- Sits on the free pivot of a humanoid's knee and holds the shin's bearing bush 3 mm further out.
- Datum: the face of the pivot's boss, z outward. The boss is Ø12 and stands 0.6 mm above the drive's case, with an M3 thread in its centre.
- On top: the bush's foot, Ø7.7, must rest at z 3.0. One M3 screw clamps bush and spacer to the boss.
- The shin's metal cheek, with a Ø8 eye and a rounded end of 11 mm radius, turns around the bush. Its inner face runs at z 3.4, and this part is its stop when it is pushed inward.
- Motion: 0 to 130° of knee bend, thousands of times, without grease.
- It should centre itself during assembly.
- Dry rooms, 10 to 35 °C. 1,000 a year.

The cheek will rub on this part dry, which points to acetal, and the small round shape moulds in a simple two-part tool.

The top of the Ø14 hub is flat. Inside the cheek's 8 mm eye it carries the bush. Outside that, a ring about 2.6 mm wide is left as the cheek's thrust face, 0.4 mm away in normal running.

A solid disc 3 mm thick would sink as it cools, just where it must be flat. So a ring-shaped groove is cored from below and leaves 1.4 mm under the top. The inner wall stands directly under the bush and leads the screw's clamping force straight into the boss.

A lip 0.5 mm deep reaches around the boss with 0.1 mm of clearance and centres the part before the screw goes in. It ends 0.1 mm above the case, so the spacer always sits on the boss.

CAD program (CadQuery, mm):

```python
"""Knee spacer. A hub, cored from below, with a lip that centres it on the pivot's boss.

z points outward, but counts from the middle of the drive: the boss's face, the brief's datum, lies at z 19.6.
"""

import cadquery as cq

M3_CLEAR = 3.2
BOSS_D = 12
BOSS_FACE = 19.6
LEAD_ROOM = 3  # the shin's free cheek stands so much further out
HUB_D, HUB_LIP, HUB_FACE = 14, 0.5, BOSS_FACE + LEAD_ROOM  # the hub sits on the pivot's boss, carries the bush and is the cheek's inward stop

r, seat, lip, core = HUB_D / 2, BOSS_D / 2 + 0.1, BOSS_FACE - HUB_LIP, HUB_FACE - 1.4
profile = (
    cq.Sketch()
    .polygon([
        (M3_CLEAR / 2, BOSS_FACE), (3.4, BOSS_FACE), (3.5, core), (4.9, core), (5, BOSS_FACE), (seat, BOSS_FACE), (seat + 0.1, lip),
        (r, lip), (r, BOSS_FACE), (r - 0.1, HUB_FACE), (M3_CLEAR / 2, HUB_FACE), (M3_CLEAR / 2, BOSS_FACE),
    ])
    .vertices(cq.selectors.NearestToPointSelector((r - 0.1, HUB_FACE, 0)))
    .fillet(0.3)
    .reset()
    .vertices(cq.selectors.BoxSelector((3.3, core - 0.1, -1), (5.1, core + 0.1, 1)))
    .fillet(0.4)
    .reset()
)
spacer = cq.Workplane("XZ").placeSketch(profile).revolve(360, (0, 0, 0), (0, 1, 0))

result = spacer
```
